Two AA cells lie in a bay in the back of a toy's handset. The cover must need a tool, and its screw must stay with it. Datum: the handset's middle, on its back face.

- Bay: x from −15 to 15, y from −24.5 to 32. The cells' tops lie 2.15 below the face.
- The recess round the bay is 1.8 deep and leaves 2.5 mm for the cover to slide along x.
- In the bay's wall at x = 15 are two windows, 6.6 wide, at y −10 and 18. They open from 1.7 below the face downwards.
- A fixed M3 nut lies at (−21.5, 4), 5.2 below the face.
- From over the nut a slot in the recess's floor, 3.2 wide and down to 5.2 below the face, runs 2.5 mm toward −x. In it the undone screw slides with the cover.
- Screw: M3 × 8, threaded over its last 3 mm, with a 2.2 mm shank and a 5.6 mm head.
- The cover lies flush, survives drops and can be moved with a thumb.

Volume: 100,000 a year.

One screw is enough if the opposite edge is hooked. Two tabs, 6 mm wide, reach 2.3 mm beyond that edge and slide under the handset's wall. The 2.5 mm of slide just lets them out again.

The screw stays captive by the size of its hole. At 2.6 mm the hole is wider than the shank and narrower than the thread. The screw cuts its way through once; afterwards it turns freely on its shank and can't drop out. An ear carries it outside the bay, clear of the cells.

The plate is 1.8 mm thick, which fills the recess and leaves 0.35 mm over the cells. Four shallow grooves give the thumb a hold for sliding.

ABS is tough enough for the tabs, and the cover is injection moulded with a flat parting, its tabs in the core, without slides.

CAD program (CadQuery, mm):

```python
"""Handset cover. x and y are the handset's. z = 0 is the cover's inner face, 1.8 inside the handset's back face; the outer face lies at z = -1.8."""

import cadquery as cq

WALL = 1.8
DRAFT = 1
CAPTIVE_HOLE = 2.6
CELL_BAY = (-15, 15, -24.5, 32)
CELL_SCREW = (-21.5, 4)
CELL_TABS = (-10, 18)


def oblong(x0, x1, y0, y1, r):
    """A rectangle with its two corners at low x rounded."""
    return (
        cq.Sketch()
        .push([((x0 + x1) / 2, (y0 + y1) / 2)])
        .rect(x1 - x0, y1 - y0)
        .reset()
        .vertices("<X")
        .fillet(r)
    )


def bay_cover(bay, screw, tabs):
    """A cover over a bay, with an ear for its screw."""
    (x0, x1, y0, y1), (x, y) = bay, screw
    inner = cq.Workplane("XY")  # its inner face on z = 0
    outer = cq.Workplane("XY", origin=(0, 0, -WALL))

    plate = inner.placeSketch(oblong(x0 - WALL, x1, y0 - WALL, y1 + WALL, 1)).extrude(-WALL, taper=DRAFT)
    ear = cq.Workplane("XY").placeSketch(oblong(x - 4, x0, y - 5, y + 5, 2)).extrude(-WALL, taper=DRAFT)

    return (
        plate.union(ear)
        .copyWorkplane(inner)
        .pushPoints([(x1 + 0.4, tab) for tab in tabs])
        .rect(3.8, 6)
        .extrude(1.2, taper=DRAFT)
        .copyWorkplane(inner)
        .pushPoints([screw])
        .hole(CAPTIVE_HOLE)
        # thumb grip
        .copyWorkplane(outer)
        .pushPoints([(x0 + 6 + 3 * k, y) for k in range(4)])
        .rect(1.2, 14)
        .cutBlind(0.4, taper=10)
    )


result = bay_cover(CELL_BAY, CELL_SCREW, CELL_TABS)
```
